A curing unit made for 300 mm wafer frames must also take 200 mm frames, by means of a loose insert that the operator lifts out by hand. UV light shines up through a window below. Heights are from the top of the unit's deck.

- Deck: bore 351 mm. Three notches open into the bore at 30, 150 and 270 degrees, 4 mm wide, 1.5 mm deep, reaching 180 mm from the axis.
- Window: flat glass, its top 3.0 mm below the deck's top. The insert should not rest on it.
- Frame: bore 250 mm, outside 296 mm, 276 mm across flats, 1.2 mm thick, laid tape side down and centred by eye.
- The tape inside the frame's bore must not be shaded, and may sag 4 mm at most.
- No frame may slip beneath the insert.
- It is wiped with isopropanol.
- Make 60 a year.

Only 3.0 mm lies between deck and glass, so the insert is a thin ring that hangs instead of standing. Three pegs, 1.3 mm thick, lie in the deck's notches. They put its top 0.2 mm below the deck and its underside 0.3 mm above the glass, too low for a 1.2 mm frame to slip under. Sagging tape meets the glass after 2.8 mm.

The 260 mm bore is a compromise. It is 5 mm larger in radius than the frame's bore, so a frame laid up to 5 mm off centre has no metal under its bore. The flats of a centred frame still rest on 8 mm of metal.

Outside, 350.2 mm leaves 0.4 mm all round in the deck. The pegs are 2 mm wide in 4 mm notches, so the ring drops in without careful aiming.

It is lifted out by two knobs. With 0.4 mm round the ring and 0.3 mm under it, no finger can get beneath, and without knobs a hand could only press outward on the thin edge of the bore. They are separate parts of stainless steel, 10 mm across and 10 mm high, tapped M3 to a depth of 7 mm, and sit at 0 and 180 degrees, 163 mm from the axis. Each is held from below by a countersunk M3 x 8 screw. The countersinks, 6.8 mm across and 1.7 mm deep, keep the heads no lower than the underside, and thread locker keeps the screws from working down onto the glass. The knobs stand 10 mm clear of a centred frame.

It is 2.5 mm 6061, with the pegs milled thin from below in one piece with the ring. Anodising stands up to wiping, and a 0.3 mm chamfer on the bore's top edge protects the tape.

The model, in OpenSCAD:

```openscad
// Adapter. Its three pegs hang it in the deck, too near the glass for a frame to slip under.
// z = 0 is its underside, 2.7 mm below the deck's top.

$fn = 360;
eps = 0.01;

BREAK = 0.3;  // chamfer on the bore's top edge, which the tape meets
DECK_BORE_R = 175.5;
ADAPTER_R = DECK_BORE_R - 0.4;
ADAPTER_BORE_R = 130;
ADAPTER_T = 2.5;
PEG_ANGLES = [30, 150, 270];
PEG_R = 179.5;
PEG_L = 10;
PEG_W = 2;
PEG_T = 1.3;
KNOB_ANGLES = [0, 180];  // two knobs to lift it by, screwed on from below
KNOB_R = 163;
SCREW_HOLE_D = 3.4;  // M3
SINK_D = 6.8;  // keeps the screw's head off the glass

module slot(length, width) {
    hull()
        for (side = [-1, 1])
            translate([side * (length - width) / 2, 0])
                circle(d = width);
}

module pegs() {
    for (angle = PEG_ANGLES)
        rotate([0, 0, angle])
            translate([PEG_R - PEG_L / 2, 0, ADAPTER_T - PEG_T])
                linear_extrude(PEG_T)
                    slot(PEG_L, PEG_W);
}

module bore() {
    translate([0, 0, -eps])
        cylinder(r = ADAPTER_BORE_R, h = ADAPTER_T + 2 * eps);
    translate([0, 0, ADAPTER_T - BREAK])
        cylinder(r1 = ADAPTER_BORE_R, r2 = ADAPTER_BORE_R + BREAK + eps, h = BREAK + eps);
}

module knob_holes() {
    for (angle = KNOB_ANGLES)
        rotate([0, 0, angle])
            translate([KNOB_R, 0, -eps]) {
                cylinder(d = SCREW_HOLE_D, h = ADAPTER_T + 2 * eps);
                cylinder(d1 = SINK_D + 2 * eps, d2 = SCREW_HOLE_D, h = (SINK_D - SCREW_HOLE_D) / 2 + eps);
            }
}

difference() {
    union() {
        cylinder(r = ADAPTER_R, h = ADAPTER_T);
        pegs();
    }
    bore();
    knob_holes();
}
```
